Three rocking arms carry the wheels of a 1,620 kg loaded robot. Each arm swings 3° either way on one of these, held at one end only. 360 a year.

Measured from the seat's front face:
- Seat: bore 40 H7, 58 mm deep. A 12 mm thick floor behind it has a clearance hole for an M12 screw from the back.
- The arm's hub with its two bronze bushes fills the first 118 mm in front of the face. It must keep about 0.2 mm of end play.
- Bushes: bore 40 H7, 20 mm long, one at each end of the hub, with 4 mm flanges outside.
- Worst load for bending: 7.5 kN across the axis, 132 mm from the face.
- Both bushes must be greased from the free end through an M6 nipple.

Held at one end, the pin bends most at the seat's face: 7.5 kN x 132 mm = 990 N·m. At 39.96 mm diameter that gives 158 MPa, which leaves room for shocks in 42CrMo4. The outer bush takes about 9.8 kN on 40 x 20 mm, or 12 MPa.

It is turned, with a plain journal that rocks in greased bronze.

Length sets the play. The shank is 176.2 mm: 58 in the seat, 118 for the hub and 0.2 over. An M12 screw draws the end hard against the seat's floor, so tightening never pinches the arm. A 48 x 8 mm head keeps the hub on.

The M12 thread ends well inside the seat, so the most stressed section is solid. A 5 mm drilling from the head meets a 3 mm cross hole 40 mm below it, which opens between the bushes.

CAD program (build123d, mm):

```python
"""Pivot pin. Its end, z = 0, is drawn against the floor of the seat, which leaves the arm its end play; the seat's front face is at z = 58, and the head is at the top. A nipple in its head greases both bushes."""

from build123d import *

PITCH = {3: 0.5, 4: 0.7, 5: 0.8, 6: 1, 8: 1.25, 10: 1.5, 12: 1.75}
CORE = {3: 2.5, 4: 3.3, 5: 4.2, 6: 5, 8: 6.8, 10: 8.5, 12: 10.2}
PIN_D, PIN_PLAY, PIN_HEAD, PIN_TAP, END_PLAY = 40, 0.04, (48, 8), 28, 0.2
PIN_GREASE, GREASE_HOLE = 40, 3  # from the pin's head to its cross hole, which opens between the bushes
BLOCK_BORE = 58
BUSH_FLANGE = (56, 4)
SLEEVE_L = 110
PIN_L = BLOCK_BORE + SLEEVE_L + 2 * BUSH_FLANGE[1] + END_PLAY
GREASE_TAP = 7
LOW = (Align.CENTER, Align.CENTER, Align.MIN)
HIGH = (Align.CENTER, Align.CENTER, Align.MAX)
CUT = Mode.SUBTRACT


def rims(part, diameter, *heights):
    """The circular edges of that diameter, at those heights."""
    circles = part.edges().filter_by(GeomType.CIRCLE)
    return [e for e in circles if abs(2 * e.radius - diameter) < 1e-3 and any(abs(e.arc_center.Z - z) < 1e-3 for z in heights)]


def drill_depth(size, depth):
    return depth + 2.5 * PITCH[size]


def tapped(size, depth):
    """Cuts a blind tapped hole, with its drill point, down from each current location."""
    Cylinder(size / 2, depth, align=HIGH, mode=CUT)
    Cylinder(CORE[size] / 2, drill_depth(size, depth), align=HIGH, mode=CUT)
    with Locations((0, 0, -drill_depth(size, depth))):
        Cone(0, CORE[size] / 2, 0.3 * CORE[size], align=HIGH, mode=CUT)


def grease_port(depth):
    """Cuts a drilling down from each current location, tapped M6 at its mouth."""
    Cylinder(6 / 2, GREASE_TAP, align=HIGH, mode=CUT)
    Cylinder(CORE[6] / 2, depth, align=HIGH, mode=CUT)


with BuildPart() as pin:
    Cylinder((PIN_D - PIN_PLAY) / 2, PIN_L, align=LOW)
    with Locations((0, 0, PIN_L)):
        Cylinder(PIN_HEAD[0] / 2, PIN_HEAD[1], align=LOW)
    chamfer(rims(pin, PIN_D - PIN_PLAY, 0) + rims(pin, PIN_HEAD[0], PIN_L + PIN_HEAD[1]), 1)
    with Locations(Rot(180, 0, 0)):
        tapped(12, PIN_TAP)
    with Locations((0, 0, PIN_L + PIN_HEAD[1])):
        grease_port(PIN_HEAD[1] + PIN_GREASE + GREASE_HOLE)
    with Locations(Location((0, 0, PIN_L - PIN_GREASE), (0, 90, 0))):
        Cylinder(GREASE_HOLE / 2, PIN_D, align=LOW, mode=CUT)

result = pin.part
```
